To balance a mixer head that circles 1.75 mm off the motor's axis at up to 3,500 rpm, a weight on the opposite side must supply 430 to 440 g mm, its screws included. It seats on a turned crank body with two M3 threads, 5.5 mm from the axis on the weight's side and 6.5 mm to either side of the middle; the crank's 8.5 mm collar rises through the same level, centred 1.75 mm beyond the axis. The circling carrier passes 6.5 mm above the seat, three other cranks leave a free radius of 29.5 mm, and 3,000 weights are needed a year.

Only material on the side away from the head helps, so the weight is a half disc. Steel is dense and cheap enough to do the job in the low space. With a radius of 25.5 mm and a thickness of 5 mm it gives 2/3 x 25.5³ x 5 x 0.00785 = 434 g mm. At a radius of 23 mm it would have to be 6.8 mm thick and would hit the carrier.

As built, it passes 1.5 mm under the carrier and 4 mm inside the other cranks. A pan head would stand 2.4 mm proud, so the two screws are countersunk. A notch of 4.75 mm radius clears the crank's collar by 0.5 mm and costs only about 1 g mm.

The outline is laser cut from plate. The 3.4 mm screw holes are narrower than the plate is thick, so they are drilled. Zinc plating protects the steel.

The model, in CadQuery:

```python
"""Counterweight."""

import cadquery as cq

THROW = 1.75
SHOULDER_D = 8.5
WEIGHT_R = 25.5
WEIGHT_T = 5
WEIGHT_HOLES = [(-6.5, -5.5), (6.5, -5.5)]

shoulder = (
    cq.Workplane("XY")
    .center(0, THROW)
    .circle(SHOULDER_D / 2 + 0.5)
    .extrude(WEIGHT_T)
)

weight = (
    cq.Workplane("XY")
    .moveTo(-WEIGHT_R, 0)
    .threePointArc((0, -WEIGHT_R), (WEIGHT_R, 0))
    .close()
    .extrude(WEIGHT_T)
    .cut(shoulder)
    .edges("|Z")
    .fillet(1)
    .faces(">Z")
    .workplane(origin=(0, 0, 0))
    .pushPoints(WEIGHT_HOLES)
    .cskHole(2 * 1.7, 2 * 3.45, 90)
)

result = weight
```
